I need the bottom plate of a robot's pedestal, 200 a year. An eight-sided steel column, 305 mm across flats with an 8 mm wall, stands centred on it with its flats facing the plate's sides and corners. The pedestal is carried by four levelling screws, M30 x 2, on a 270 mm square about the same centre. Each has a 46 mm lock nut on top of the plate. The robot's foot above is 343 mm square, and the plate shouldn't stick out beyond it.

In the worst crash one levelling screw pushes or pulls with 14.7 kN. The plate must take that without bending permanently. It stands in a machine hall with coolant on the floor.

The corners decide this plate. Each levelling screw sits 191 mm from the centre and the column's corner flat 152.5 mm, so 14.7 kN acts on a 38 mm overhang: about 565 N m. Across the 126 mm width of that flat, a 20 mm plate sees 67 MPa. At 10 mm it would be four times that, above the 235 MPa yield of S235.

Mild steel S235 welds well to the column, and a flat outline suits the laser. The four holes are then tapped M30 x 2 right through, which gives ten turns of thread, so no separate nuts are needed underneath.

The plate is 335 mm square, inside the foot above, and leaves 17.5 mm of metal outside each thread. Its corners have a 20 mm radius. A 120 mm hole in the middle saves 1.8 kg. Powder coat goes on after welding, with the threads masked.

The part in FreeCAD (millimetres):

```python
"""Floor plate."""

import FreeCAD as App
import Part
from FreeCAD import Vector


def grid(us, vs):
    return [(u, v) for u in us for v in vs]


def both(size):
    return -size, size


PLATE = 335
PLATE_R = 20
PLATE_T = 20
PLATE_HOLE = 120
JACKS = grid(both(135), both(135))
JACK_D = 30


def rod(d, start, end, at=(0, 0)):
    return Part.makeCylinder(d / 2, end - start, Vector(*at, start))


plate = Part.makeBox(PLATE, PLATE, PLATE_T, Vector(-PLATE / 2, -PLATE / 2, 0))
corners = [e for e in plate.Edges if abs(e.CenterOfMass.z - PLATE_T / 2) < 1e-6]
plate = plate.makeFillet(PLATE_R, corners)
plate = plate.cut(rod(PLATE_HOLE, 0, PLATE_T))
plate = plate.cut([rod(JACK_D, 0, PLATE_T, at) for at in JACKS])

result = plate
Part.show(result)
```
